The drive wheel of an indoor robot needs a core for its tyre, which is moulded straight onto it, 150 mm across and 36 mm wide. The axle ends in a flange 57 mm across with six M6 threads on a 44 mm circle and a 29.97 mm spigot, 5 mm long. From that flange's face, the tyre's middle must lie 12 mm inboard, level with the outer face of the outer of two bearings. Their housing, 57 mm across, fills the space behind the flange; four screw heads reaching 79 mm across begin 30 mm inboard. Peak torque is 22.3 N m, the tyre carries up to 390 N, and turning on the spot scrubs it sideways. 200 a year, two per robot.

To bring the tyre over the outer bearing, the rim is a dish that opens inboard, with its web at the outer end. It is turned from 6061-T6; seat, grooves, dish and bore come from one chucking, so the tyre runs true.

- The web is 6 mm thick with a 30 mm bore on the spigot and six 6.6 mm holes.
- The dish is 120 mm wide inside and 30 mm deep, which clears housing and screw heads.
- The tyre's seat is 134 mm across and 36 mm wide, on a 7 mm wall.
- Two grooves, 4.15 mm wide and 2 mm deep, hold the tyre against side scrub.
- Twelve drilled pits of 8 mm carry the torque, so it doesn't depend on the bond. 22.3 N m at 67 mm is 333 N, or 28 N a pit. On 8 x 2.5 mm that presses the tyre with 1.4 MPa.

The model, in build123d:

```python
"""Wheel rim. Dished toward the robot, so that the outer bearing lies inside the tyre.

The origin lies in the middle of its inboard end, and Z points outboard; the axle's flange seats at z = 30."""

import math
from build123d import *

CLEAR = {3: 3.4, 4: 4.5, 5: 5.5, 6: 6.6, 8: 9, 12: 13.5}  # clearance holes, ISO 273 medium


def ring(diameter, count, first=0):
    """Points evenly spaced on a circle."""
    return [(diameter / 2 * math.cos(a), diameter / 2 * math.sin(a)) for a in (math.radians(first + 360 * k / count) for k in range(count))]


WHEEL_W = 36
RIM_D, DISH_D, WEB, HUB_PILOT = 134, 120, 6, 30
WHEEL_HOLES = ring(44, 6, 30)
TREAD_GROOVES, TREAD_GROOVE_W, TREAD_GROOVE_D = (5, 27), 4.15, 130  # the tyre fills two grooves and a ring of pits in the rim
TREAD_PITS, PIT_D, PIT_DEPTH, DRILL_POINT = 12, 8, 2.5, 0.3
LEAD_IN = 0.5


def turned(*profile):
    """A piece turned about Z from its half section, as (diameter, z) points."""
    with BuildPart() as piece:
        with BuildSketch(Plane.XZ):
            Polygon(*((d / 2, z) for d, z in profile), align=None)
        revolve(axis=Axis.Z)
    return piece.part


def sleeve(outside, bore, length):
    return turned((bore, 0), (outside, 0), (outside, length), (bore, length))


def pit_seats():
    return [Plane((x, y, WHEEL_W / 2), z_dir=(x, y, 0)) for x, y in ring(RIM_D, TREAD_PITS)]


def tread_keys():
    """What the tyre fills in the rim: the grooves hold it sideways, the drilled pits carry the torque."""
    pit = turned((0, -PIT_DEPTH - DRILL_POINT * PIT_D), (PIT_D, -PIT_DEPTH), (PIT_D, 1), (0, 1))
    with BuildPart() as keys:
        with Locations(*((0, 0, z) for z in TREAD_GROOVES)):
            add(sleeve(RIM_D + 2, TREAD_GROOVE_D, TREAD_GROOVE_W))
        with Locations(*pit_seats()):
            add(pit)
    return keys.part


floor, c = WHEEL_W - WEB, LEAD_IN
with BuildPart() as rim:
    add(turned((DISH_D + 2, 0), (RIM_D, 0), (RIM_D, WHEEL_W), (HUB_PILOT, WHEEL_W), (HUB_PILOT, floor + c), (HUB_PILOT + 2 * c, floor), (DISH_D - 6, floor), (DISH_D, floor - 3), (DISH_D, 1)))
    with Locations(*WHEEL_HOLES):
        Hole(CLEAR[6] / 2)
    add(tread_keys(), mode=Mode.SUBTRACT)

result = rim.part
```
